We need the floor of a wheeled, washed-down machine base, 120 a year. Take the centre of its top face as datum, with bearings anticlockwise.

- On top stands a round steel wall, 590 mm outside and 3 mm thick. At the centre stands a motor support, 130 x 144 mm.
- Underneath go four caster pads, 85 mm radially by 100 mm, centred at radius 315 mm on bearings 32, 122, 212 and 302 degrees. The casters' wheels trail by 35 mm.
- At bearing 180 the motor pokes out through the wall. Its terminal box is 76 mm wide, hangs 38 mm above the floor and reaches 335 mm from the centre. It needs shielding from below.

The whole machine weighs about 170 kg, and on an uneven floor two casters may carry it. Water that gets inside must run out.

This plate joins the wall to the casters and sheds water. I cut it by laser from 6 mm stainless 304 and passivate it after welding.

The pads reach from radius 272 to 358 mm, so the wall stands right above them. On two casters, 840 N acts up to 56 mm outside the wall: 47 N m, or about 80 MPa over 100 mm of plate.

The disc is 670 mm across. That leaves a 40 mm ledge outside the wall for the weld and covers most of each pad. A plain disc would stop level with the end of the terminal box, so a 90 mm wide tab runs out to 358 mm, 23 mm past it. The tab has two 9 mm holes.

A 20 mm hole at the centre drains the floor. It lies between the legs of the motor support, so the support has to be open at its ends.

The model, in CadQuery:

```python
"""Foot plate. z = 0 is the underside; the brief's datum, the top face, lies at z = 6."""

import cadquery as cq

CLEAR = {5: 5.5, 6: 6.6, 8: 9}  # clearance holes for screws
FOOT_R, FOOT_T = 335, 6
TAB_R, TAB_W, TAB_HOLES = 358, 90, [(-346, y) for y in (-28, 28)]  # shields the motor's terminal box from below

tab = (
    cq.Workplane("XY", origin=(-TAB_R, 0, 0))
    .box(TAB_R, TAB_W, FOOT_T, centered=(False, True, False))
    .edges("|Z and <X")
    .fillet(6)
)

result = (
    cq.Workplane("XY")
    .circle(FOOT_R)
    .extrude(FOOT_T)
    .union(tab)
    .faces(">Z")
    .workplane(origin=(0, 0, 0))
    .pushPoints(TAB_HOLES)
    .hole(CLEAR[8])
    .faces(">Z")
    .workplane(origin=(0, 0, 0))
    .hole(2 * 10)  # drain
)
```
